We need the ring that joins a rover wheel's spokes to the band that carries its tread. Measure from the wheel's axis and mid-plane. Ten spoke tips end at radius 204.8 mm, evenly spaced by 36°. Each is 10 mm wide along the ring and 12 mm thick across it, with a radial M4 thread in its middle. The screws come from outside, through band and ring. The band is 3 mm aluminium with an inside radius of 209 mm, and is bedded on the ring in epoxy. Other parts inside the band begin 18 mm either side of the mid-plane. A jolt can put 730 N, twice the wheel load, on one tip. The wheel works in dust and wet soil. Eight a year.

The ring fills the step between spoke tips and band, and has to be round so that the epoxy stays thin. I roll it from 5052 strip, which bends and welds well, butt-weld it with stock on both faces, and mill it to size afterwards, seam and all. Eight a year don't justify a ring forging, and turning it from plate would waste the middle.

The inside radius is 204.9 mm, 0.1 mm over the tips. At 3.95 mm thick it leaves 0.15 mm for the epoxy. The width of 14 mm covers the 12 mm tips with 1 mm to spare each side, and stays well clear of the parts beyond 18 mm. Ten 4.5 mm holes pass the screws. The seam lies midway between two of them, 64 mm from each. On one tip 730 N presses with about 7 MPa round the screw hole.

The model, in CadQuery:

```python
"""Rim."""

import math
import cadquery as cq

CLEAR = {3: 3.4, 4: 4.5, 5: 5.5, 6: 6.6, 8: 9, 10: 10.1}
RIM_R, RIM_T, RIM_W = 204.9, 3.95, 14
SEAM_GAP = 0.4
SPOKES = 5
SPIDER_R = 204.8
BRANCH_ANGLE = 18


def polar(r, angle):
    return r * math.cos(math.radians(angle)), r * math.sin(math.radians(angle))


def spot(at, normal):
    """Where a fastener sits: its z axis points out of the work."""
    return cq.Plane(origin=at, xDir=(0, 0, 1), normal=normal)


def lifted(spots, z):
    return [cq.Plane(s.toWorldCoords((0, 0, z)), s.xDir, s.zDir) for s in spots]


def bored(part, spots, d, deep):
    for s in spots:
        part = part.cut(cq.Workplane(s).circle(d / 2).extrude(-deep))
    return part


TIP_ANGLES = [360 * k / SPOKES + side * BRANCH_ANGLE for k in range(SPOKES) for side in (-1, 1)]
TIPS = [spot((*polar(SPIDER_R, a), 0), (*polar(1, a), 0)) for a in TIP_ANGLES]
RIM_HOLES = [(lifted(TIPS, 8), CLEAR[4])]


def hoop(inside_r, thick, wide, holes):
    """Rolled strip with its seam on +x; holes: (spots, diameter)."""
    part = (
        cq.Workplane("XY")
        .circle(inside_r + thick)
        .circle(inside_r)
        .extrude(wide / 2, both=True)
        .cut(cq.Workplane("XY").box(4 * thick, SEAM_GAP, 2 * wide).translate((inside_r, 0, 0)))
    )
    for spots, d in holes:
        part = bored(part, spots, d, 12)
    return part


def make_rim():
    """Milled to size after welding; the band is bedded on it in epoxy."""
    return hoop(RIM_R, RIM_T, RIM_W, RIM_HOLES)


result = make_rim()
```
